Each leg of a walking robot hangs on this piece, which joins the servo that swings the leg to the servo that lifts it.

- Datum: the vertical swing axis, x outward. The lift axis is level, square to x, at x = 45 mm and the same height as the swing servo's middle.
- Each servo has two 20 mm horns with outer faces 50 mm apart, centred on the datum. Each horn has four M2 threads on a 14 mm circle, one of them towards the other axis. On the driven horn, a 7.5 mm screw collar sits in the middle; that screw goes in once this piece is on. The other horn can slide 0.5 mm in and 0.3 mm out along its axis: pushed in, it lets this piece slide on, and its M2 screws then draw it out again.
- With cable clips, each servo's near end sweeps up to 16 mm from its axis.
- A cable with 8 × 4.5 mm plugs passes from servo to servo near the middle.
- Loads: 2.0 N·m about the lift axis and as much about the swing axis, each entering through one horn only, and 11.6 N upward at the foot, 113 mm from the swing axis.
- 6,000 a year, indoors.

Two forks at right angles can share one web, so a single cross-shaped blank with four bends does the job: two arms fold back over the swing horns and two fold forward over the lift horns. At 6,000 a year it is stamped from aluminium 5052 strip.

The web lies at x = 22 to 24 mm, clear of both servos' sweep. Torque that enters through one horn of either servo twists it, so the sheet is 2 mm; that is (2/1.5)³ = 2.4 times as stiff as 1.5 mm. Gripping both horns of the swing servo turns the foot's 11.6 × 0.113 = 1.3 N·m into a pair of forces of about 25 N, 52 mm apart.

A 19 mm window lets the plugs through. The cross's inner corners are rounded to 3 mm, which leaves about 8 mm of metal between each corner and the window. The arms are 23 mm wide with round ends, 1.5 mm beyond the horns. An 8 mm centre hole fits over the screw's collar and roughly centres the fork.

CAD program (CadQuery, mm):

```python
"""Hip cross. Two forks on one web: the upright one grips the swing servo, the level one the lift servo."""

from math import cos, radians, sin
import cadquery as cq

M2_CLEAR = 2.4
COXA = 45
HORN_FACE = 25
HORN_PCD = 14
HORN_HOLES = [(HORN_PCD / 2 * cos(radians(a)), HORN_PCD / 2 * sin(radians(a))) for a in range(0, 360, 90)]
CENTRE_HOLE = 8
CROSS_T = 2  # its web is twisted by the lift servo's whole torque
CROSS_WEB, CROSS_ARM_W, CROSS_WINDOW_D, CROSS_CORNER_R = 22, 23, 19, 3

half, reach = CROSS_ARM_W / 2, HORN_FACE - CROSS_T


def fork(length):
    """Two arms with their bends, the horn axis on Z and the web towards +X; length runs from the horn axis to the bend."""
    inner, outer = CROSS_T, 2 * CROSS_T
    c = cos(radians(45))
    arm = (
        cq.Workplane("XZ")
        .moveTo(0, reach + inner)
        .lineTo(length, reach + inner)
        .threePointArc((length + inner * c, reach + inner * c), (length + inner, reach))
        .lineTo(length + outer, reach)
        .threePointArc((length + outer * c, reach + outer * c), (length, reach + outer))
        .lineTo(0, reach + outer)
        .close()
        .extrude(half, both=True)
    )
    end = cq.Workplane("XY", origin=(0, 0, HORN_FACE)).circle(half).extrude(CROSS_T)
    arm = (
        arm.union(end)
        .faces(">Z")
        .workplane(origin=(0, 0, 0))
        .hole(CENTRE_HOLE)
        .pushPoints(HORN_HOLES)
        .hole(M2_CLEAR)
    )
    return arm.union(arm.mirror("XY"))


web = (
    cq.Workplane("YZ", origin=(CROSS_WEB, 0, 0))
    .rect(2 * reach, CROSS_ARM_W)
    .extrude(CROSS_T)
    .union(cq.Workplane("YZ", origin=(CROSS_WEB, 0, 0)).rect(CROSS_ARM_W, 2 * reach).extrude(CROSS_T))
    .edges("|X")
    .edges(cq.selectors.BoxSelector((CROSS_WEB, -half - 1, -half - 1), (CROSS_WEB + CROSS_T, half + 1, half + 1)))
    .fillet(CROSS_CORNER_R)
    .faces(">X")
    .workplane(origin=(0, 0, 0))
    .hole(CROSS_WINDOW_D)
)

swing_fork = fork(CROSS_WEB - CROSS_T)
lift_fork = (
    fork(COXA - CROSS_WEB - 2 * CROSS_T)
    .rotate((0, 0, 0), (0, 0, 1), 180)
    .rotate((0, 0, 0), (1, 0, 0), 90)
    .translate((COXA, 0, 0))
)

result = web.union(swing_fork).union(lift_fork)
```
